- Function: the driven half of a split pinion that turns a welding torch without play.
- Datum: the shoulder of the gearhead shaft, z = 0.
- Shaft: 10 mm, key 3 mm wide and 1.2 mm proud, ending at z = 17.9, with an M4 screw and a 26 mm end washer.
- Mating gear: module 1, 72 teeth, 20°, centre distance 70 mm, teeth from z = 0 to z = 9.
- Second half: a loose toothed ring with a 22 mm bore, meshing from z = 4.5 to z = 9. It turns on this part and ends at z = 18.2.
- Between the halves: six coil springs of 28 N, 5 mm across, 16 mm long free and 12 mm fitted, lying tangentially at 22 mm radius, half in each part.
- A 3 mm pin at 28.5 mm radius must lock both halves for assembly.
- Torque: 11.3 N m at the peak. Room 72 mm across, greased.
- 800 a year.

A centre distance of 70 mm and 72 teeth on the gear leave 68 teeth here. This half takes 4.5 mm of the mesh. At the peak the teeth carry 11.3 / 0.034 = 332 N and another 109 N from the springs, about 225 MPa at the tooth root, which 42CrMo4 tempered to 30 HRC bears well. The teeth are finish-hobbed from the ground bore so that they run true, then nitrided.

The hub is ground to 21.97 mm, so the loose ring turns on it with 0.03 mm of play. It reaches z = 18.4, where the end washer clamps the hub and leaves the ring 0.2 mm free.

Six pockets, 16 by 9 mm, are milled 2.6 mm deep into the parting face. Each takes half a spring at its free length, so the springs drop in unloaded, and 1.9 mm of metal remains beneath. A 3 mm hole between two pockets takes the locking pin.

The model, in build123d:

```python
"""J6 pinion. Here z = 0 is the gearhead's mounting face; the shaft's shoulder, the brief's datum, lies at z = 9.6."""

import math
from typing import NamedTuple
from build123d import *

X, Y, Z = Vector(1, 0, 0), Vector(0, 1, 0), Vector(0, 0, 1)
LEAD_IN = 0.6


class Servo(NamedTuple):
    frame: float
    pilot: float
    pilot_high: float
    circle: float
    m: int
    flange: float
    stator: float
    brake: float
    encoder: float
    encoder_d: float
    shaft: float
    shoulder: float
    shaft_end: float
    gearhead: float = 0


SERVOS = {
    "J1": Servo(130, 110, 6, 145, 8, 12, 112, 44, 40, 96, 22, 10, 50),
    "J2": Servo(130, 110, 6, 145, 8, 12, 132, 44, 44, 100, 22, 10, 50),
    "J3": Servo(130, 110, 6, 145, 8, 12, 90, 40, 38, 96, 22, 10, 50),
    "J4": Servo(60, 50, 4, 70, 5, 0, 78, 34, 22, 56, 14, 14.5, 42, 52),
    "J5": Servo(60, 50, 2.5, 70, 4, 6, 46, 20, 14, 54, 8, 4, 24),
    "J6": Servo(40, 30, 3, 46, 3, 0, 46, 24, 14, 38, 10, 9.6, 28, 28),
}
BACKLASH = 0.05
KEY_PLAY = 0.3
SHAFT_KEY = {22: (6, 2.5), 14: (5, 2), 10: (3, 1.2), 8: (2, 0.8)}  # DIN 6885: width, height above the shaft
J6_PINION_TEETH = 68
J6_FACE = 9
J6_HUB_D, J6_TAKE_UP = 22, 1.9 * BACKLASH  # springs turn the pinion's loose half so far on the pitch circle, till both flanks bear
J6_HUB_JOURNAL = J6_HUB_D - 0.03
GEAR_SPRING = {"wire": 0.8, "outer": 5, "active_coils": 8, "free_length": 16, "fitted_length": 12}
GEAR_SPRINGS, GEAR_SPRING_R = 6, 22


def facing(origin, out):
    """The plane at origin whose normal is out."""
    return Plane(origin, x_dir=Y if abs(out.X) > 0.5 else X, z_dir=out)


def ring(axis, height, circle, count, start=0):
    turns = [math.radians(start + 360 * k / count) for k in range(count)]
    return [axis.from_local_coords((circle / 2 * math.cos(t), circle / 2 * math.sin(t), height)) for t in turns]


def polar(radius, angles, x=0, y=0):
    return [(x + radius * math.cos(math.radians(a)), y + radius * math.sin(math.radians(a))) for a in angles]


def outline(corners):
    """A face through corners (x, y), rounded corners (x, y, radius) and circles that it wraps."""
    spots, count = [Vector(*c[:2]) for c in corners], len(corners)
    hand = 1 if sum(spots[k - 1].cross(spots[k]).Z for k in range(count)) >= 0 else -1
    radii = [hand * c[3] if len(c) > 3 else 0 for c in corners]
    sides, runs, edges = [], [], []
    for k in range(count):
        span, step = spots[(k + 1) % count] - spots[k], radii[(k + 1) % count] - radii[k]
        way = span.normalized().rotate(Axis.Z, -math.degrees(math.asin(step / span.length)))
        sides.append((spots[k] - Z.cross(way) * radii[k], spots[k] + span - Z.cross(way) * (radii[k] + step), way))
    for k, corner in enumerate(corners):
        back, on = -sides[k - 1][2], sides[k][2]
        half, inward = math.radians(back.get_angle(on)) / 2, back + on
        if radii[k]:
            runs.append([sides[k - 1][1], spots[k] - inward.normalized() * corner[3], sides[k][0]])
        elif len(corner) > 2 and corner[2]:
            reach, rise = corner[2] / math.tan(half), corner[2] / math.sin(half) - corner[2]
            runs.append([spots[k] + back * reach, spots[k] + inward.normalized() * rise, spots[k] + on * reach])
        else:
            runs.append([spots[k]])
    for run, after in zip(runs, runs[1:] + runs[:1]):
        if len(run) == 3:
            edges.append(Edge.make_three_point_arc(*run))
        if (after[0] - run[-1]).length > 1e-6:
            edges.append(Edge.make_line(run[-1], after[0]))
    face = Face(Wire(edges))
    return face if face.normal_at().Z > 0 else outline(corners[::-1])


def oblong(x0, x1, y0, y1, radius=0):
    return [(x0, y0, radius), (x1, y0, radius), (x1, y1, radius), (x0, y1, radius)]


def stepped(bore, start, *steps):
    """Corners of a turned piece: its bore, its lower end, and each diameter with the height where it ends."""
    heights = [start, *(end for _, end in steps)]
    return [(bore / 2, start), *((d / 2, z) for (d, _), pair in zip(steps, zip(heights, heights[1:])) for z in pair), (bore / 2, heights[-1])]


def bevelled(corners, size=LEAD_IN):
    """Chamfers each outer corner of a turned profile that runs anticlockwise."""
    spots, result = [Vector(*c[:2]) for c in corners], []
    for before, here, after in zip(spots[-1:] + spots, spots, spots[1:] + spots):
        outer = here.X > 0 and (here - before).cross(after - here).Z > 0
        result += [here + (other - here).normalized() * size for other in (before, after)] if outer else [here]
    return [(p.X, p.Y) for p in result]


def revolved(profile, plane=Plane.XY, mode=Mode.ADD, arc=360):
    """Revolves corners (radius, height) about the plane's normal."""
    section = Plane(plane.origin, x_dir=plane.x_dir, z_dir=-plane.y_dir) * outline(profile)
    return revolve(section, Axis(plane.origin, plane.z_dir), arc, mode=mode)


def extruded(shape, plane, start, end, mode=Mode.ADD):
    """Extrudes corners or a sketch between two heights above the plane."""
    face = outline(shape) if isinstance(shape, list) else shape
    return extrude(plane.offset(start) * face, end - start, dir=plane.z_dir, mode=mode)


class Cut(NamedTuple):
    kind: str
    note: str
    out: Vector
    points: list
    d: float
    depth: float
    island: float = 0
    lead: float = 0
    corners: tuple = ()
    through: bool = False
    pitch: float = 0
    sink: float = 0


def along(axis, height, side):
    return axis.z_dir * side, [axis.origin + axis.z_dir * height]


def pocket(note, plane, floor, side, corners, depth=10):
    """A flat or a pocket within corners that are drawn on the plane."""
    return Cut("pocket", note, *along(plane, floor, side), 0, depth, corners=(plane.offset(floor), corners))


def drilled(note, out, points, d, depth):
    return Cut("drill", note, out, points, d, depth)


def point_length(d):
    return d / 2 * math.tan(math.radians(20))


def hole_depths(cut):
    """Core drill, its depth, and the depth of tap or reamer."""
    if cut.kind == "tap":
        full = cut.depth + 2 * cut.pitch * cut.through
        return round((cut.d - cut.pitch) * 10 + 0.01) / 10, full + 2 * cut.pitch, full
    return (round(cut.d - 0.2, 1), cut.depth + 1, cut.depth) if cut.kind == "ream" else (cut.d, cut.depth, 0)


def cutters(cut):
    if cut.kind == "pocket":
        return [Solid.extrude(cut.corners[0] * outline(cut.corners[1]), cut.out * cut.depth)]
    r, inner, top, lead = cut.d / 2, cut.island / 2, cut.depth, cut.lead
    if cut.kind == "back" and cut.corners:
        middle, half = cut.corners
        ends = polar((r + inner) / 2, (half, -half))
        far, near, tips = polar(r, (-half, 0, half)), polar(inner, (half, 0, -half)), [polar((r - inner) / 2, [side * (half + 90)], *p)[0] for side, p in zip((1, -1), ends)]
        swept = Wire([Edge.make_three_point_arc(*arc) for arc in (far, (far[2], tips[0], near[0]), near, (near[2], tips[1], far[0]))])
        return [Solid.extrude(Plane(cut.points[0], middle, cut.out) * Face(swept), cut.out * top)]
    if cut.kind in ("drill", "tap", "ream"):
        core, deep, full = hole_depths(cut)
        step = [(core / 2, -full), (r, -full)] if full else []
        mouth = [(r, r - cut.sink / 2), (cut.sink / 2 + 0.5, 0.5)] if cut.sink else [(r, 0.5)]
        profile = [(0, -deep - point_length(core)), (core / 2, -deep), *step, *mouth, (0, 0.5)]
    elif lead and inner:
        profile = [(inner, 0), (r, 0), (r, top + 0.2), (inner - lead - 0.2, top + 0.2), (inner, top - lead)]
    elif lead:
        profile = [(0, 0), (r, 0), (r, top - lead), (r + lead + 0.2, top + 0.2), (0, top + 0.2)]
    else:
        profile = oblong(inner, r, 0, top)
    tool = Solid.revolve(Plane.XZ * outline(profile), 360, Axis.Z)
    return [facing(p, cut.out) * tool for p in cut.points]


def machine(*cuts):
    for cut in cuts:
        add(cutters(cut), mode=Mode.SUBTRACT)


def keyway(s):
    wide, high = SHAFT_KEY[s.shaft]
    extruded(oblong(0, s.shaft / 2 + high + KEY_PLAY, -wide / 2, wide / 2), Plane.XY, s.shoulder, s.shaft_end, Mode.SUBTRACT)


def gear_teeth(module, teeth, start, end):
    """Cuts 20 degree involute teeth, with a tooth on x."""
    pitch, angle = module * teeth / 2, math.radians(20)
    base, root, tip = pitch * math.cos(angle), pitch - 1.25 * module, pitch + 1.1 * module

    def flank(r, side):
        rolled = math.acos(min(1, base / r))
        half = (math.pi / 2 - BACKLASH) / teeth + math.tan(angle) - angle - math.tan(rolled) + rolled
        return Vector(r * math.cos(half), side * r * math.sin(half))

    low = max(base, root + 0.1)
    tooth = [edge for side in (-1, 1) for edge in (Edge.make_line(flank(root, side), flank(low, side)), Edge.make_three_point_arc(*(flank(r, side) for r in (low, pitch, tip))))]
    tooth += [Edge.make_line(flank(tip, -1), flank(tip, 1)), Edge.make_line(flank(root, 1), flank(root, -1).rotate(Axis.Z, 360 / teeth))]
    rim = Wire([edge.rotate(Axis.Z, 360 * k / teeth) for k in range(teeth) for edge in tooth])
    extruded(Face(Wire.make_circle(tip + 1), [rim]), Plane.XY, start, end, Mode.SUBTRACT)


def pinion_profile(axis, module, teeth, start, end, hub, edge=LEAD_IN):
    s = SERVOS[axis]
    steps = [(hub, start)] * (start > s.shoulder) + [(module * (teeth + 2), end)] + [(hub, s.shaft_end)] * (end < s.shaft_end)
    return bevelled(stepped(s.shaft, s.shoulder, *steps), edge)


def spring_pockets(side):
    """In the parting of the split pinion: each half bears on one end of each spring. A pin through both holds them wound up while the gear goes in."""
    half, deep = GEAR_SPRING["fitted_length"] / 2, GEAR_SPRING["outer"] / 2 + 0.1
    turned = (side < 0) * round(2 * J6_TAKE_UP * GEAR_SPRING_R / J6_PINION_TEETH, 2)
    corners = oblong(GEAR_SPRING_R - 4.5, GEAR_SPRING_R + 4.5, side * half - turned, side * (half - GEAR_SPRING["free_length"]), 2)
    return [*(pocket("spring pocket", plane, -side * deep, side, corners, deep + 0.5) for plane in SPRING_PLANES),
            drilled("hole for the winding pin", Z * side, ring(SPRING_PLANES[0], 0, 57, 1, 180 / GEAR_SPRINGS), 3, J6_FACE / 2 + 1)]


SPRING_PLANES = [Plane.XY.rotated((0, 0, 360 * k / GEAR_SPRINGS)).offset(SERVOS["J6"].shoulder + J6_FACE / 2) for k in range(GEAR_SPRINGS)]
J6_PINION_FACE, J6_RING_FACE = ((SERVOS["J6"].shoulder + k * J6_FACE / 2, SERVOS["J6"].shoulder + (k + 1) * J6_FACE / 2) for k in (0, 1))
J6_PINION = pinion_profile("J6", 1, J6_PINION_TEETH, *J6_PINION_FACE, J6_HUB_JOURNAL, 0.3)
J6_PINION_CUTS = spring_pockets(1)

with BuildPart() as pinion:
    revolved(J6_PINION)
    gear_teeth(1, J6_PINION_TEETH, *J6_PINION_FACE)
    keyway(SERVOS["J6"])
    machine(*J6_PINION_CUTS)

result = pinion.part
```
